- Job: insulate one side of a wound stator tooth from the steel, and from the coil next door. 36,000 a year.
- Datum: shaft axis, with x along the tooth.
- Half slot: tooth flank at y 2.7, from the pole shoe at x 22.4 to the yoke at x 32; corner radius 0.5. The slot's middle lies 15° from the tooth's axis, and the neighbour's liner comes up to it from the other side.
- Stack 32 mm long. End caps continue the slot's outline for 2.4 mm at each end.
- The coil is wound after the liner is in. It needs all the room that it can get.
- 320 V between coil and steel and between phases; at least 2.5 mm of creepage at the stack's ends.
- Winding up to 145 °C, class F; impregnating resin.

Every tenth of a millimetre here is taken from copper, so I use film: 0.18 mm of PET faced with aramid paper, good for 155 °C. A moulded wall would be several times as thick.

The strip is cut on a steel-rule die and folded hot to follow shoe, flank and yoke. It is 36.8 mm long, 2.4 mm past the steel at each end. With the film's own thickness that makes 2.58 mm of creepage.

The fourth side is a flap. It stands open while the coil is wound, then folds back along the slot's middle to x 22 and is stuck down. It holds the last turn and shuts the slot. It stays 0.05 mm short of the middle, so the neighbour's flap fits beside it and two films part the phases. Folds have a 0.5 mm outer radius to sit in the slot's corners.

The part in build123d (millimetres):

```python
"""Slot liner. Its flap is folded over the coil and stuck down before the wire is cut: it holds the last turn, shuts the slot and parts the phases."""

import math
from build123d import *

TEETH = 12
STACK_L = 32
TOOTH_W = 5.4
YOKE_X = 32
SHOE_X = 22.4
SLOT_R = 0.5
LINER_T, LINER_SHOE_Y, FLAP_END_X, FLAP_PLAY = 0.18, 5.7, 22, 0.05  # the flap lies this far from the slot's middle
PLINTH_H = LINER_OUT = 2.4  # the liners run on over the caps' plinths: over 2.5 of creepage from wire to steel


def liner_corners(inset):
    """Round the half slot from the shoe to the tooth, the yoke and back along the slot's middle, inset from the liner's outer face."""
    slant = math.radians(180 / TEETH)
    shoe, flank, yoke = SHOE_X + inset, TOOTH_W / 2 + inset, YOKE_X - inset
    end = FLAP_END_X + inset * math.sin(slant)
    return [(shoe, LINER_SHOE_Y), (shoe, flank), (yoke, flank), *[(x, x * math.tan(slant) - (FLAP_PLAY + inset) / math.cos(slant)) for x in (yoke, end)]]


def folded_film(outside, inside):
    """A liner's section, from the corners of its two faces."""
    with BuildSketch(Plane.XY.offset(-LINER_OUT)) as section:
        Polygon(*outside, *inside[::-1], align=None)
        for corners, radius in ((inside, SLOT_R - LINER_T), (outside, SLOT_R)):
            fillet([section.vertices().sort_by_distance(corner)[0] for corner in corners[1:-1]], radius)
    return section.sketch


with BuildPart() as liner:
    extrude(folded_film(liner_corners(0), liner_corners(LINER_T)), amount=STACK_L + 2 * LINER_OUT, dir=(0, 0, 1))

result = liner.part
```
